A fixed ladder stands beside a gantry. Stand-offs lower down carry its weight; this part ties the head of one upright to the bridge.

1. The upright is a steel tube, 42 mm outside with a 3 mm wall, cut off square and open at the level of the bridge's top.
2. The bridge's top face ends 257 mm from the tube's axis. It has two M8 threads, 287 and 337 mm from that axis, on a line through it.
3. Over the bridge, the edge of a deck panel runs parallel to this line, 15 mm to one side.
4. Pull along the line: 400 N, from a climber leaning out.
5. Rain doesn't reach it, but dust does, and the tube should not fill up.
6. Quantity: 50 a year.

The load is a straight pull, so a flat strap is enough, laser-cut from 8 mm S235 and welded to the tube. At a 9 mm hole the section is (28 − 9) × 8 = 152 mm², and 400 N gives under 3 MPa. It would be poor at carrying weight over its 257 mm overhang, but the stand-offs do that.

The deck's edge sets the width: 28 mm leaves 1 mm beside the panel. The strap runs 20 mm past the farther screw, 357 mm from the tube's axis.

At the tube the strap widens to a 46 mm disc. It lies on the open end and shuts it, and its rim stands 2 mm past the tube all round, which gives the fillet weld a ledge. The edges are filed by hand, because people take hold near here.

The part in FreeCAD (millimetres):

```python
"""Ladder strap."""

import math
import FreeCAD as App
import Part
from FreeCAD import Vector

CLEAR = {8: 9}  # ISO 273, medium
FILED_BREAK = 0.3

PIPE = 42
STILE_X = 2757
STANDOFF_T = 8
STRAP_WIDE, STRAP_SCREWS = 28, (2420, 2470)


def make_ladder_strap():
    start = STRAP_SCREWS[0] - 20 - STILE_X
    radius, half = PIPE / 2 + 2, STRAP_WIDE / 2
    neck = -math.sqrt(radius**2 - half**2)  # where the strap runs into the round end

    strap = Part.makePolygon([
        Vector(neck, half, 0),
        Vector(start, half, 0),
        Vector(start, -half, 0),
        Vector(neck, -half, 0),
    ])
    end = Part.Arc(Vector(neck, -half, 0), Vector(radius, 0, 0), Vector(neck, half, 0)).toShape()
    outline = Part.Wire(strap.Edges + [end])
    plate = Part.Face(outline).extrude(Vector(0, 0, STANDOFF_T))

    # the chamfer on both faces, round the outline only
    rims = [e for e in plate.Edges if abs(e.CenterOfMass.z - STANDOFF_T / 2) > 1]
    plate = plate.makeChamfer(FILED_BREAK, rims)

    holes = [Part.makeCylinder(CLEAR[8] / 2, STANDOFF_T, Vector(x - STILE_X, 0, 0)) for x in STRAP_SCREWS]
    return plate.cut(holes)


result = make_ladder_strap()
Part.show(result)
```
